A prosthetic arm is shown on a post above a table. This part is the foot that keeps it upright.

- The post is 18 mm across, stands at X = 0, Y = 0, and has an M5 thread 13 mm deep in its lower end. It is fastened from below, and nothing may stand out underneath.
- Arm, ball head and post weigh 740 g. Their centre of mass lies about 25 mm toward +X and 4 mm toward +Y, or 19 mm toward +Y with the hand tilted back.
- A push of 4 N in any direction, 200 mm above the table, must not tip the stand.
- The straight fingers reach to X = -145. As they close they reach to Y = -75, or about -120 with the hand tilted toward the palm. They should stay over this part in these poses.
- Footprint at most 400 by 210 mm; whole stand with arm at most 1.8 kg.
- It is seen from above and handled by its edges, indoors.
- 40 a year.

The part needs weight and reach, within about 1 kg. I use 5 mm aluminium sheet, laser-cut to 355 × 182 mm: 35.5 × 18.2 × 0.5 × 2.68 = 866 g.

It runs from X = -150 to 205, so the fingertips stay above it, and from Y = -150 to 32. The near edge at Y = 32 decides tipping. With the hand tilted back, the common centre of mass lies at about Y = -23, so the lever is 55 mm and the stand tips at 1.6 × 9.81 × 55 / 200 = 4.3 N.

A 5.5 mm hole, countersunk to 11.2 mm from below, sinks the head of an M5 × 16 screw and leaves 11 mm of it in the post. Corners have a 3 mm radius, and both faces a 0.5 mm chamfer, so that hands and powder coat meet no sharp edge. The finish is gloss black.

The part in FreeCAD (millimetres):

```python
"""Base plate."""

import FreeCAD as App
import Part
from FreeCAD import Vector

PLATE_X, PLATE_Y, PLATE_T = (-150, 205), (-150, 32), 5
PLATE_CHAMFER = 0.5  # all round, on both faces

POST_THREAD = 5
PLATE_R = 3
SINK_D = 11.2

plate = Part.makeBox(PLATE_X[1] - PLATE_X[0], PLATE_Y[1] - PLATE_Y[0], PLATE_T, Vector(PLATE_X[0], PLATE_Y[0], 0))
corners = [e for e in plate.Edges if abs(e.CenterOfMass.z - PLATE_T / 2) < 0.01]
plate = plate.makeFillet(PLATE_R, corners)
rims = [e for e in plate.Edges if abs(e.CenterOfMass.z - PLATE_T / 2) > PLATE_T / 2 - 0.01]
plate = plate.makeChamfer(PLATE_CHAMFER, rims)

# Screw hole, countersunk at 90 degrees from below
hole_r = (POST_THREAD + 0.5) / 2
plate = plate.cut(Part.makeCylinder(hole_r, PLATE_T + 2, Vector(0, 0, -1)))
plate = plate.cut(Part.makeCone(SINK_D / 2, hole_r, SINK_D / 2 - hole_r))

result = plate
Part.show(result)
```
